Two slow whips at the front of a poultry robot nudge birds aside, each with two strands of soft rubber cord. The hub holds the strands to a gearmotor's shaft, which points down out of a 62 mm can. Measured down from the can's underside, the 8 mm shaft ends at 17 mm and has a flat, 1 mm deep, from 4 mm down. The cord is 6 mm thick, and the strands' ends sweep a radius of 136 mm. The motor is limited to 1.5 N m and turns at 110 rpm. A worn cord must be replaceable by hand, and the hub gets dust, ammonia and wash water. 120 are needed a year.

One cord through one cross hole makes both strands and needs no clamp. The hole is 5.5 mm for a 6 mm cord: stretched, the cord slips through, and released, it swells and grips. A hub of 36 mm diameter gives it 13 mm of grip on each side of the bore, behind the rounded mouths of the hole. A soft strand that is caught winds round the hub, so its pull acts 18 + 3 = 21 mm from the axis, and the motor can pull on it with 1.5 / 0.021 = 71 N. That can hurt a bird. The strands bend aside at far less, so the motor's limit must come down to 0.23 N m before the whips run among birds, which leaves 0.23 / 0.021 = 11 N.

The hub is turned from aluminium 6061, 32 mm long, with a reamed 8 mm bore right through. It sits 4 mm below the can, so 13 mm of shaft are inside it. An M4 set screw, 7 mm down, meets the middle of the flat. The torque comes to about 375 N at the shaft's surface, and the flat keeps the hub from slipping round. The cord's hole lies 22 mm down, a good 6 mm below the shaft's end. The strands bend over the mouths of the cord's hole at every nudge, and sharp edges there would cut the rubber, so these mouths have a radius of 1 mm. The hub's outer rims are chamfered by 1 mm, the rims of the bore and of the screw's hole by 0.5 mm. Inside, where the cord's hole crosses the bore, the cord lies straight; the edges there are only deburred, so that they don't score it as it is drawn through.

CAD program (CadQuery, mm):

```python
"""Whip hub. z = 0 is its upper face, 4 mm below the can's underside."""

import cadquery as cq

WHIP_HUB_D = 36
WHIP_HUB_H = 32
WHIP_SHAFT_D = 8
WHIP_SET_Z, WHIP_CORD_Z, WHIP_HOLE = -7, -22, 5.5  # the cord is drawn through stretched
WHIP_MOUTH_R, WHIP_RIM = 1, 0.5  # radius where the strands bend, chamfer of the bore and of the screw's hole

hub = (
    cq.Workplane("XY")
    .circle(WHIP_HUB_D / 2)
    .extrude(-WHIP_HUB_H)
    .rotate((0, 0, 0), (0, 0, 1), -90)  # keeps the cylinder's seam clear of the holes' mouths
    .edges("%CIRCLE")
    .chamfer(1)
    .faces(">Z")
    .workplane()
    .hole(WHIP_SHAFT_D)
    .edges(cq.selectors.RadiusNthSelector(0))
    .chamfer(WHIP_RIM)
)

cord_hole = (
    cq.Workplane("YZ", origin=(0, 0, WHIP_CORD_Z))
    .circle(WHIP_HOLE / 2)
    .extrude(WHIP_HUB_D, both=True)
)
hub = (
    hub.cut(cord_hole)
    .edges()
    .filter(lambda e: abs(e.Center().x) > WHIP_HUB_D / 2 - 1)
    .fillet(WHIP_MOUTH_R)
)

screw_hole = cq.Workplane("XZ", origin=(0, 0, WHIP_SET_Z)).circle(4 / 2).extrude(-WHIP_HUB_D)  # M4
screw_rim = cq.Solid.makeCone(
    WHIP_RIM + 1,
    WHIP_RIM + 3,
    2,
    pnt=cq.Vector(0, WHIP_HUB_D / 2 - 1, WHIP_SET_Z),
    dir=cq.Vector(0, 1, 0),
)  # chamfers the screw's hole

result = hub.cut(screw_hole).cut(cq.Workplane(obj=screw_rim))
```
